This part holds the thrust bearings of an electric cylinder's screw, and joins the barrel to the plate below it. 360 a year.

Heights from the face on the plate, all round the screw axis:

- Plate: Ø36 bore. Barrel above: 56 mm square, with a Ø45 register 8.5 mm deep, of which 3 mm may be used.
- Four M5 screws on a 42 mm square pass from plate to barrel.
- Two bearings 12 × 28 × 8 mm, side by side. Their locknut, Ø21.5, hangs below them.
- A ring clamps them from above: 13 mm high, nose Ø27.95 × 6 mm, then an M32×1.5 thread. Its top must end level with the part's own.
- An O-ring 28 × 2.5 mm round the nose must keep grease from passing the thread.
- A cable clip with an M3 screw, on one flank 17 mm up.
- Thrust: 4.1 kN peak, both ways.

Bearings, ring thread and barrel spigot must share one axis, so all three are turned in one chucking after the block has been milled from the plate side. It is 6061, anodised black, 54 mm square and 28 mm high, with a 3 mm spigot at each end.

From below, a Ø24 throat lets the locknut through and leaves a shoulder 2 mm wide under the bearings. At 4.1 kN that is 25 MPa on 163 mm². The shoulder stands 2 mm up; 16 mm of bearings and 13 mm of ring then end at 31 mm, level with the upper spigot.

The M32 thread is 6.5 mm long and runs out into an undercut Ø32.2 × 4 mm, where the single-point tool can stop. The same undercut holds the O-ring: the gap to the nose is 2.1 mm, which squeezes the 2.5 mm cord by 15%. Below it the Ø28 seat also centres the ring's nose.

The model, in CadQuery:

```python
"""Rear housing."""

import cadquery as cq

LEAD_IN = 0.5       # chamfer on bores, pilots and shaft ends
PILOT_PLAY = 0.05   # comes off each spigot
CLEAR = {3: 3.4, 5: 5.5, 6: 6.6}
PLATE_BORE = 36
HOUSING_W, HOUSING_H, HOUSING_R = 54, 28, 4
HOUSING_SPIGOT, HOUSING_THROAT = 3, 24
THRUST_OD = 28
THRUST_Z = 2
RING_THREAD = 32
SOCKET_THREAD_L, UNDERCUT_D, UNDERCUT_W = 6.5, 32.2, 4  # the ring's thread runs out into an undercut
SOCKET_L = SOCKET_THREAD_L + UNDERCUT_W
TIE_SQUARE = 42
REGISTER_D = 45
SADDLE_Z = 17
SADDLE_TAP = 6


def spigot(d, root, tip):
    """A round spigot with a lead-in at its tip."""
    return (
        cq.Workplane("XY", origin=(0, 0, root))
        .circle(d / 2)
        .extrude(tip - root)
        .faces(">Z" if tip > root else "<Z")
        .chamfer(LEAD_IN)
    )


def ring_socket(mouth, seat_d, floor):
    """The thread for a ring, its undercut, and behind these the seat of what the ring clamps."""
    thread_end = mouth - SOCKET_THREAD_L
    seat_mouth = mouth - SOCKET_L
    return (
        cq.Workplane("XZ")
        .polyline([
            (0, floor),
            (seat_d / 2, floor),
            (seat_d / 2, seat_mouth - LEAD_IN),
            (seat_d / 2 + LEAD_IN, seat_mouth),
            (UNDERCUT_D / 2, seat_mouth),
            (UNDERCUT_D / 2, thread_end),
            (RING_THREAD / 2, thread_end),
            (RING_THREAD / 2, mouth),
            (0, mouth),
        ])
        .close()
        .revolve(360, (0, 0, 0), (0, 1, 0))
    )


top = HOUSING_H + HOUSING_SPIGOT
throat = (
    cq.Workplane("XY", origin=(0, 0, -HOUSING_SPIGOT))
    .circle(HOUSING_THROAT / 2)
    .extrude(top + HOUSING_SPIGOT)
)
saddle_tap = (
    cq.Workplane("XZ", origin=(0, HOUSING_W / 2, SADDLE_Z))
    .circle(3 / 2)
    .extrude(SADDLE_TAP)
)

result = (
    cq.Workplane("XY")
    .rect(HOUSING_W, HOUSING_W)
    .extrude(HOUSING_H)
    .edges("|Z")
    .fillet(HOUSING_R)
    .faces(">Z")
    .workplane(origin=(0, 0, HOUSING_H))
    .rarray(TIE_SQUARE, TIE_SQUARE, 2, 2)
    .hole(CLEAR[5])
    .union(spigot(PLATE_BORE - PILOT_PLAY, 0, -HOUSING_SPIGOT))
    .union(spigot(REGISTER_D - PILOT_PLAY, HOUSING_H, top))
    .cut(throat)
    .cut(ring_socket(top, THRUST_OD, THRUST_Z))
    .cut(saddle_tap)
)
```
